On top of a drone's water tank a 6.5 kg battery slides in from behind on two rails. The rails, the stop and the latch need a common base. Datum: the middle line of the tank's bay, 136 mm behind its front wall, x across, y to the rear, heights from the insert heads.

- Bay: 212 mm wide, closed in front at y = −136, open behind. Beside the latch its sides end at height 13 mm, and the plunger passes over them.
- M5 inserts at (±94, −100) and (±94, 66). Their screws pass through the rails and this part.
- The battery's foot runs on this part between the rails. Its front must stop at y = −128.
- Latch: an index plunger with an M10 × 1 body and a locknut. Its pin enters the battery's left side, x = 95, at y = 108, height 43 mm.
- Load: 180 N downward in a full-thrust climb with the tank empty, plus the push of the battery as it comes home.
- Weight counts. Wet surroundings.
- 1,000 a year.

Stop, latch and rails must keep their places to one another, so one bent sheet carries all three: 5052-H32, which bends without cracking, 2.5 mm thick.

The floor is 198 × 264 mm and lies on the four inserts, with 5.5 mm holes for the rails' screws. In front a tab 60 mm wide and 14 mm high is bent up with its inner face at y = −128, where it stops the foot. Slots beside it keep the bend from tearing the floor.

On the left an ear 24 mm wide rises to 55 mm. Its M10 × 1 hole is at 43 mm. The sheet holds only two and a half turns of thread, so the plunger's locknut tightens against it. The ear stands 6.5 mm off the battery's side and, at x = 104, stays inside the bay.

Eighteen slots of 56 × 14 mm take about 90 g out of the floor. The webs between their rows are 12 mm wide, and the tank supports the floor at its screws.

The model, in build123d:

```python
"""Battery tray."""

import math
from build123d import *

CLEAR = {3: 3.4, 4: 4.5, 5: 5.5, 6: 6.6}  # clearance holes by screw size
PITCH = {3: 0.5, 4: 0.7, 5: 0.8, 6: 1, 10: 1}
BAY_Z = 286
INSERT_RISE = 1
TRAY_T, TRAY_HALF, TRAY_Y = 2.5, 99, (-128, 136)
TRAY_Z = BAY_Z + INSERT_RISE
RAIL_SCREWS = [(94, -100), (94, 66)]
LATCH_Y, LATCH_Z, LATCH_W = 108, 330, 24


def tan(degrees):
    return math.tan(math.radians(degrees))


def inset_by(points, inset):
    """An anticlockwise polygon with its sides moved inward."""
    moved = []
    for before, corner, after in zip(points[-1:] + points, points, points[1:] + points[:1]):
        a, b = (Vector(0, 0, 1).cross(Vector(*q) - Vector(*p)).normalized() for p, q in ((before, corner), (corner, after)))
        point = Vector(*corner) + (a + b) * (inset / (1 + a.dot(b)))
        moved.append((point.X, point.Y))
    return moved


def hole(at, along, d, depth, tap=0, sink=0, ream=0):
    """A drilled hole; tap is the length of its thread, of diameter d, sink the diameter of its countersink, and ream what a reamer takes out of it."""
    return {"at": tuple(at), "along": tuple(along), "d": d, "depth": depth, "tap": tap, "sink": sink, "ream": ream}


def drilled(holes):
    """The room that holes take: the thread at its major diameter, then the drill with its point."""
    tools = []
    for h in holes:
        r = (h["d"] - (PITCH[h["d"]] if h["tap"] else 0)) / 2
        mouth = [(h["sink"] / 2 + 1, -1), (h["d"] / 2, (h["sink"] - h["d"]) / 2)] if h["sink"] else [(h["d"] / 2, -1)]
        thread = [(h["d"] / 2, h["tap"]), (r, h["tap"])] if h["tap"] else []
        with BuildPart() as tool:
            with BuildSketch(Plane.XZ):
                Polygon((0, -1), *mouth, *thread, (r, h["depth"]), (0, h["depth"] + r / tan(59)), align=None)
            revolve(axis=Axis.Z)
        tools.append(Plane(h["at"], z_dir=h["along"]).location * tool.part)
    return tools


def bent(points, t, width, plane):
    """Sheet of thickness t, inside radius t, that lies to the left of a polyline with one corner."""
    inner = inset_by([points[0], points[1], points[2]], t)[1]
    ends = [(Vector(*p) + Vector(0, 0, 1).cross(Vector(*b) - Vector(*a)).normalized() * t) for p, a, b in ((points[2], *points[1:]), (points[0], *points[:2]))]
    with BuildPart() as sheet:
        with BuildSketch(plane) as side:
            Polygon(*points, (ends[0].X, ends[0].Y), inner, (ends[1].X, ends[1].Y), align=None)
            fillet(side.vertices().sort_by_distance((*points[1], 0))[0], 2 * t)
            fillet(side.vertices().sort_by_distance((*inner, 0))[0], t)
        extrude(amount=width / 2, both=True)
    return sheet.part


TRAY_SLOTS = [(x, y) for x in (-38, 38) for y in range(-96, 113, 26)]
TRAY_SLOT, TRAY_STOP = (56, 14), (60, 14)  # length and width of the slots; width and height of the front stop
TRAY_RELIEF = 3


def tray_outline():
    """The flat of the tray, up to where its two tabs begin to bend."""
    with BuildSketch() as flat:
        with Locations((0, sum(TRAY_Y) / 2)):
            RectangleRounded(2 * TRAY_HALF, TRAY_Y[1] - TRAY_Y[0], 5)
        with Locations(*[(side * (TRAY_STOP[0] + TRAY_RELIEF) / 2, TRAY_Y[0]) for side in (1, -1)]):
            SlotOverall(12, TRAY_RELIEF, rotation=90, mode=Mode.SUBTRACT)
        with Locations((0, TRAY_Y[0])):
            Rectangle(TRAY_STOP[0], 2 * TRAY_T, mode=Mode.SUBTRACT)
        with Locations(*TRAY_SLOTS):
            SlotOverall(*TRAY_SLOT, mode=Mode.SUBTRACT)
        with Locations(*[(side * x, y) for side in (1, -1) for x, y in RAIL_SCREWS]):
            Circle(CLEAR[5] / 2, mode=Mode.SUBTRACT)
    return flat.sketch


LATCH_X = TRAY_HALF + 2 * TRAY_T  # outer face of the latch's ear
LATCH_TOP = LATCH_Z - TRAY_Z + LATCH_W / 2
LATCH_HOLE = hole((LATCH_X, LATCH_Y, LATCH_Z - TRAY_Z), (-1, 0, 0), 10, TRAY_T + 4, TRAY_T + 2)  # M10 x 1, for the index plunger

with BuildPart() as tray:
    extrude(tray_outline(), amount=TRAY_T)
    add(bent([(TRAY_Y[0] - TRAY_T, TRAY_STOP[1]), (TRAY_Y[0] - TRAY_T, 0), (TRAY_Y[0] + 8, 0)], TRAY_T, TRAY_STOP[0], Plane.YZ))
    add(bent([(TRAY_HALF - 5, 0), (LATCH_X, 0), (LATCH_X, LATCH_TOP)], TRAY_T, LATCH_W, Plane.XZ.offset(-LATCH_Y)))
    add(drilled([LATCH_HOLE]), mode=Mode.SUBTRACT)

result = tray.part
```
